We need a cap for the front face of a foam dart blaster's front block, which also carries the sling's front hook, made of 3 mm wire. Take the plunger rod's axis on that face as datum. The rod, 15 mm across flats, comes 5.5 mm out of the face at every cocking. The block offers a 4.2 mm hole and a 4.2 × 4.8 mm slot, each 3.5 mm deep, 9.5 mm down and 9 mm to either side, and a pilot hole for one 2.9 × 25 mm thread-forming screw 11.5 mm down. The block's underside is 19.7 mm down. A 16 mm barrel slides past, 28 mm above the axis. The blaster weighs up to 2 kg, and a jolt on the sling can reach three times that, 60 N. Make 200 a year.

The sling's 60 N sets the shape. The eye sits in a fin 6 mm thick that hangs below the block, with about 4 mm of plastic under the hole. The fin also reaches 3 mm back under the block. The hole is 4.8 mm and flared to 6 mm at both faces, so the hook's 3 mm bow can slide round and line up with the pull.

The cap is 9 mm thick, with a 7 mm deep pocket for the plunger rod. That clears the rod's 5.5 mm and leaves a 2 mm floor, which stops the plunger if it is pushed too far.

One screw holds it, so two 4 mm pegs keep it from turning: one fits the hole, and the slot takes up the scatter in their spacing. I print it solid in PLA on its front face, with the pegs upward. Its top stays 7 mm below the barrel.

CAD program (OpenSCAD, mm):

```openscad
// Nose cap. x runs forward and y up; the plunger rod's axis meets the block's front face at x = 372, y = -28, z = 0.

$fn = 96;
eps = 0.01;

PLAY = 0.3;  // sliding clearance of printed faces
BLOCK = 19.7;
SCREW_CLEAR = 3.2;
TUBE_Y = -28;
PLUNGER_TRAVEL = 69;
STEM_AF = 15;
STEM_TIP = 310;
BLOCK_TO = 372;
NOSE_T = 9;
NOSE_SCREW_Y = -39.5;
NOSE_EYE = [376, -47.5];
EYE_D = 4.8;
EYE_HALF = 3;
EYE_BACK = 369;
EYE_BOTTOM = -54;
NOSE_PEGS = [[-9, -37.5], [9, -37.5]];
NOSE_PEG_D = 4;

front = BLOCK_TO + NOSE_T;
under = TUBE_Y - BLOCK - PLAY;

// The plunger rod's lower corners are fuller, so that it goes in only one way up
r = STEM_AF / 2;
upper = 4.4;
lower = 3.2;

// The eye is short, wide and flared, so that the hook's bow slides round and lines up with the pull
eye_r = EYE_D / 2;
flare = 0.6;

function unit(v) = v / norm(v);

// The points of an arc of the given radius that rounds the corner p between its neighbours a and b.
function arc(a, p, b, radius) =
    let (
        u = unit(a - p),
        v = unit(b - p),
        half = acos(u * v) / 2,
        centre = p + unit(u + v) * radius / sin(half),
        start = p + u * radius / tan(half) - centre,
        from = atan2(start.y, start.x),
        sweep = sign(cross(v, u)) * (180 - 2 * half),
        steps = ceil($fn * abs(sweep) / 360)
    )
    [for (i = [0:steps]) centre + radius * [cos(from + sweep * i / steps), sin(from + sweep * i / steps)]];

// A closed outline with its corners rounded; each corner is [x, y, radius].
module outline(corners) {
    n = len(corners);
    points = [for (c = corners) [c[0], c[1]]];
    polygon([
        for (i = [0:n - 1])
            each corners[i][2] > 0
                ? arc(points[(i + n - 1) % n], points[i], points[(i + 1) % n], corners[i][2])
                : [points[i]]
    ]);
}

// The corners of a section that is symmetric about the middle plane.
function both_sides(half) =
    concat(half, [for (i = [len(half) - 1:-1:0]) [-half[i][0], half[i][1], half[i][2]]]);

// Places a cross-section at x, to be extruded forward.
module across(x, y = 0) {
    translate([x, y, 0]) rotate([0, 90, 0]) children();
}

module side_view() {
    outline([
        [EYE_BACK, EYE_BOTTOM, 4],
        [front, EYE_BOTTOM, 4],
        [front, -21, 10],
        [BLOCK_TO + 3.5, -15, 0],
        [EYE_BACK, -15, 0]
    ]);
}

module body() {
    intersection() {
        union() {
            across(BLOCK_TO)
                linear_extrude(NOSE_T)
                    outline(both_sides([
                        [EYE_HALF, EYE_BOTTOM, 0],
                        [EYE_HALF, -44, 1],
                        [14, -39, 8],
                        [14, -15, 12]
                    ]));
            translate([EYE_BACK, EYE_BOTTOM, -EYE_HALF])
                cube([BLOCK_TO - EYE_BACK + eps, under - EYE_BOTTOM, 2 * EYE_HALF]);
        }
        translate([0, 0, -15]) linear_extrude(30) side_view();
    }
}

module pegs() {
    across(BLOCK_TO - 3)
        for (p = NOSE_PEGS)
            translate(p) cylinder(d = NOSE_PEG_D, h = 3 + eps);
}

module stem() {
    across(BLOCK_TO - eps, TUBE_Y)
        linear_extrude(STEM_TIP + PLUNGER_TRAVEL - BLOCK_TO + eps)
            offset(r = 0.5)
                outline(both_sides([
                    [r - lower, -r, 0],
                    [r, lower - r, 0],
                    [r, r - upper, 0],
                    [r - upper, r, 0]
                ]));
}

module eye() {
    translate(NOSE_EYE)
        rotate_extrude()
            polygon([
                [0, -2 * EYE_HALF],
                [eye_r + flare, -2 * EYE_HALF],
                [eye_r + flare, -EYE_HALF],
                [eye_r, flare - EYE_HALF],
                [eye_r, EYE_HALF - flare],
                [eye_r + flare, EYE_HALF],
                [eye_r + flare, 2 * EYE_HALF],
                [0, 2 * EYE_HALF]
            ]);
}

difference() {
    union() {
        body();
        pegs();
    }
    stem();  // room for the plunger rod's tip
    across(BLOCK_TO - eps, NOSE_SCREW_Y) cylinder(d = SCREW_CLEAR, h = NOSE_T + 2 * eps);
    eye();
}
```
